Job: take the drive from a ten-tooth pinion in a servo and slow it by 3.9:1. That pinion has module 0.5, 20° pressure angle and profile shift +0.4, and stands 12.25 mm from your axis.

The wheel sits fast on a hardened steel part with a round seat, 4.825 mm across and 4.2 mm long, above a shoulder at z = 0. The driving teeth cover z = -3.5 to +4.2 mm. Another gear turns under it, with its top at z = -0.8 mm, and that gear's 8.8 mm shaft rises past your rim, 14.7 mm from your axis.

At stall the wheel carries 1.5 N·m, either way; its speed is up to 300 rpm, in grease. Put the mesh's 0.04 mm of backlash on this wheel. Quantity 30,000 a year.

The rising shaft leaves a radius of 10.3 mm. Thirty-nine teeth of module 0.5 with standard tips would be 20.5 mm across and all but touch it. Shifted in by 0.4, to match the driving pinion, the wheel is 20.1 mm across and clears the shaft by 0.25 mm.

The tooth force is 1.5 / 0.00975 = 154 N. On a 4 mm face, with a form factor of 3, the root sees about 230 MPa. I use 16MnCr5, turned, hobbed and case-hardened, so that the flanks also resist wear from the hard pinion.

The 4 mm width just fits the seat. The bore is ground to 4.80 mm after hardening, for a press of 0.025 mm. At a friction of 0.12 I estimate that it holds over 4 N·m, so no key has to weaken the hub. The wheel is a plain disc with edges broken by 0.15 mm, and can go on either way up.

The part in FreeCAD (millimetres):

```python
"""Third wheel."""

import math
import FreeCAD as App
import Part
from FreeCAD import Vector

MESHES = [(0.3, 12, 44), (0.4, 10, 36), (0.5, 10, 39), (0.6, 10, 39)]
SHIFT, BACKLASH, PRESSURE_ANGLE = 0.4, 0.04, 20  # pinions are shifted out, wheels in; the wheels take the backlash


def polar(radius, degrees):
    angle = math.radians(degrees)
    return Vector(radius * math.cos(angle), radius * math.sin(angle), 0)


SEAT_D = [3.2, 4, 4.8]
WHEEL_W = [2.5, 2.5, 4]
GEAR_CHAMFER = 0.15


def tip_d(module, teeth, shift):
    return module * (teeth + 2 + 2 * shift)


def root_d(module, teeth, shift):
    return module * (teeth - 2.5 + 2 * shift)


def tooth_gap(module, teeth, shift, backlash, tip):
    """One gap of involute teeth that reach to the radius tip, on +x, with a round root."""
    angle, pitch = math.radians(PRESSURE_ANGLE), module * teeth / 2
    base, root = pitch * math.cos(angle), root_d(module, teeth, shift) / 2
    tooth = (module * (math.pi / 2 + 2 * shift * math.tan(angle)) - backlash) / (2 * pitch) + math.tan(angle) - angle

    def flank(r, side):
        roll = math.acos(min(base / r, 1))
        return polar(r, side * math.degrees(math.pi / teeth - tooth + math.tan(roll) - roll))

    start = max(base, root + module / 5)
    radii = [start + (tip + module / 20 - start) * (k / 4) ** 1.5 for k in range(5)]
    edges = []
    for side in (1, -1):
        curve = Part.BSplineCurve()
        curve.interpolate([flank(r, side) for r in radii])
        line = Part.LineSegment(flank(radii[-1], side), Vector(tip + module, 0, 0))
        edges += [curve.toShape(), line.toShape()][::side]  # out along one flank, back along the other
    edges.append(Part.Arc(flank(start, -1), Vector(root, 0, 0), flank(start, 1)).toShape())
    return Part.Face(Part.Wire(edges))


def tooth_gaps(module, teeth, shift, backlash):
    """All the gaps of a gear; a tooth stands on +x."""
    gap = tooth_gap(module, teeth, shift, backlash, tip_d(module, teeth, shift) / 2)
    return [gap.rotated(Vector(0, 0, 0), Vector(0, 0, 1), (180 + 360 * k) / teeth) for k in range(teeth)]


def ring_profile(bore, outside, width, edge=GEAR_CHAMFER):
    """Half section (r, z) of a ring with broken edges."""
    a, b = bore / 2, outside / 2
    return [(a + edge, 0), (b - edge, 0), (b, edge), (b, width - edge), (b - edge, width), (a + edge, width), (a, width - edge), (a, edge)]


def turned(profile):
    points = [Vector(r, 0, z) for r, z in profile]
    face = Part.Face(Part.makePolygon(points + points[:1]))
    return face.revolve(Vector(0, 0, 0), Vector(0, 0, 1), 360)


stage = 2

module, _, teeth = MESHES[stage]
blank = turned(ring_profile(SEAT_D[stage], tip_d(module, teeth, -SHIFT), WHEEL_W[stage]))
# the seam of the blank lies in a gap, so that no tooth is split
blank = blank.rotated(Vector(0, 0, 0), Vector(0, 0, 1), 180 / teeth)
gaps = [gap.extrude(Vector(0, 0, WHEEL_W[stage])) for gap in tooth_gaps(module, teeth, -SHIFT, BACKLASH)]

result = blank.cut(gaps)
Part.show(result)
```
